- The fixed edge of a hand shear for mild steel sheet up to 3 mm; the owner resharpens it.
- Datum: rear end of the cutting line, on the ledge that carries the blade. The line runs 180 mm forward, to the end of the beam.
- The ledge starts at x = 22 and is 6.1 mm wide. A land 6 mm high backs the blade's foot, 9.6 mm behind the cutting plane.
- Above the land, three M8 adjusting screws press on the back at x = 22.5, 90 and 157.5, height 22, to tip the edge by tenths of a millimetre.
- The beam has 9 mm through holes at x = 39 and 128, height 11.
- The beam's top is at height 29.5; the sheet must clear it by 5 mm.
- The moving blade passes 0.2 mm from the cutting plane, so nothing may stand out there.
- Load: 6.75 kN down at x = 165, or 8.1 kN at x = 90.
- 3,000 a year.

An edge that shears steel and is reground by its owner has to be hard right through, so this is O1 tool steel, oil hardened to 57 HRC. It is sawn from 40 × 10 mm round-edged flat, machined before hardening, then ground 0.2 mm on each face to the 9.6 mm that the land asks for.

The height is 35 mm, which carries the sheet 5.5 mm over the beam. The top is bevelled at 8°, leaving a strong wedge of 82°.

The ledge takes the cut's downward load, and the screws hold the blade back against the land and the adjusting screws. Their 9 mm holes give M8 screws room for the tipping and for movement in the quench. The countersinks are 18.5 mm across, which puts the heads about 0.3 mm below the cutting face. The bar's rounded corners stay at the foot, where they clear the corner between ledge and land.

The model, in OpenSCAD:

```openscad
/*
Lower blade, lying on its cutting face, z = 0.

x runs forward from the datum, y is the height above the ledge, and z runs toward the blade's back.
SCREW_Z and LEDGE_Z are heights above the bench.
*/

$fn = 96;
eps = 0.01;

BAR_T = 10;
BAR_R = 3;
BLADE_T = 9.6;
LOWER_BAR = 40;
RAKE = 8;  // bevel of the top, which leaves a wedge of 82 degrees
LOWER_L = 180;
LOWER_H = 35;
SCREW_X = [39, 128];
SCREW_Z = 39;
SCREW_HOLE = 9;
SINK_D = 18.5;
LEDGE_Z = 28;

// section of the bar, y to the right and z up
module bar() {
    translate([0, (BLADE_T - BAR_T) / 2])
        offset(r = BAR_R)
            offset(delta = -BAR_R)
                square([LOWER_BAR, BAR_T]);
}

module profile() {
    polygon([
        [0, 0],
        [LOWER_H, 0],
        [LOWER_H - BLADE_T * tan(RAKE), BLADE_T],
        [0, BLADE_T]
    ]);
}

// 90 degree countersink, open at z = 0
module screw_hole() {
    translate([0, 0, -eps]) {
        cylinder(d = SCREW_HOLE, h = BLADE_T + 2 * eps);
        cylinder(
            r1 = SINK_D / 2 + eps,
            r2 = SCREW_HOLE / 2,
            h = (SINK_D - SCREW_HOLE) / 2 + eps
        );
    }
}

module blade() {
    difference() {
        rotate([90, 0, 90])
            linear_extrude(height = LOWER_L)
                intersection() {
                    bar();
                    profile();
                }

        // the screws are sunk into the cutting face
        for (x = SCREW_X)
            translate([x, SCREW_Z - LEDGE_Z, 0])
                screw_hole();
    }
}

blade();
```
